In a knee damper, oil displaced by the rod goes to a sprung reservoir. Design the piston that parts oil from spring. One per damper, 1,000 a year.

Count upward from the floor of the cap that closes the reservoir. The spring stands on this floor: 19.5 mm outside, 13.5 mm inside, 39 mm long with the knee straight, solid at 24 mm. The bore, in aluminium, is 22 mm, smooth from 13 mm up to a ledge at 50 mm. The oil is above the piston, at 4 to 14 bar; the air below is dry.

With the knee straight, the oil-side face should stand at 47 mm, so that it can follow cooling oil up to the ledge. Bending moves it down by 6.8 mm, and hot oil by up to 3.2 mm more. It must stop there, before the spring is solid. Friction should be low, and the seal is an O-ring 18 × 2 mm.

The travel adds up to 10 mm, at which the spring is 29 mm long, 5 mm short of solid. A 7 mm stem ends 10 mm above the cap's floor and lands on it just there, so the spring is never crushed and the cap needs no stop of its own.

The head is 8 mm high and 21.92 mm across, 0.08 mm under the bore. Its groove floor is 18.7 mm, which leaves 1.65 mm for the 2 mm cord: a squeeze of about a sixth, enough for 14 bar without much drag. Under the head a 13 mm shoulder centres the spring, and a cone leads from it to the stem, so the coils can't hang on an edge.

It is all one turned piece from bar. Aluminium 7075-T6 is light and expands with an aluminium bore. The spring's 530 N at the end of travel is little for it.

The model, in build123d:

```python
"""Reservoir piston. Its stem lands in the cap before the spring is solid. The cap's floor lies at z = -18, so heights here are 18 less than those counted from it."""

from math import hypot
from build123d import *

RESERVOIR = 22
FLOAT_Z = (21, 29)
FLOAT_RING_Z = 25
FLOAT_TRAVEL = 10
CAP_SEAT = -18


def corners(profile):
    """A lathe profile of (r, z), (r, z, chamfer) or (r, z, 0, radius of the arc that ends there), as (r, z, radius)."""
    points = []
    for before, (r, z, *more), after in zip(profile[-1:] + profile, profile, profile[1:] + profile[:1]):
        if more and more[0]:
            for other in (before, after):
                share = more[0] / hypot(other[0] - r, other[1] - z)
                points.append((r + (other[0] - r) * share, z + (other[1] - z) * share, 0))
        else:
            points.append((r, z, more[1] if len(more) > 1 else 0))
    return points


def groove_at(r, floor, z, wide):
    """An O-ring groove in a profile that runs upward."""
    return [(r, z - wide / 2), (floor, z - wide / 2), (floor, z + wide / 2), (r, z + wide / 2)]


RESERVOIR_PISTON = [(0, CAP_SEAT + FLOAT_TRAVEL), (3.5, CAP_SEAT + FLOAT_TRAVEL, 0.5), (3.5, FLOAT_Z[0] - 5), (6.5, FLOAT_Z[0] - 2), (6.5, FLOAT_Z[0]), (RESERVOIR / 2 - 0.04, FLOAT_Z[0], 0.4),
                    *groove_at(RESERVOIR / 2 - 0.04, 9.35, FLOAT_RING_Z, 2.7), (RESERVOIR / 2 - 0.04, FLOAT_Z[1], 0.2), (0, FLOAT_Z[1])]
profile = RESERVOIR_PISTON

points = corners(profile)
with BuildPart() as body:
    with BuildSketch(Plane.XZ):
        with BuildLine():
            for a, b in zip(points[-1:] + points, points):
                RadiusArc(a[:2], b[:2], b[2]) if b[2] else Line(a[:2], b[:2])
        make_face()
    revolve(axis=Axis.Z)

result = body.part
```
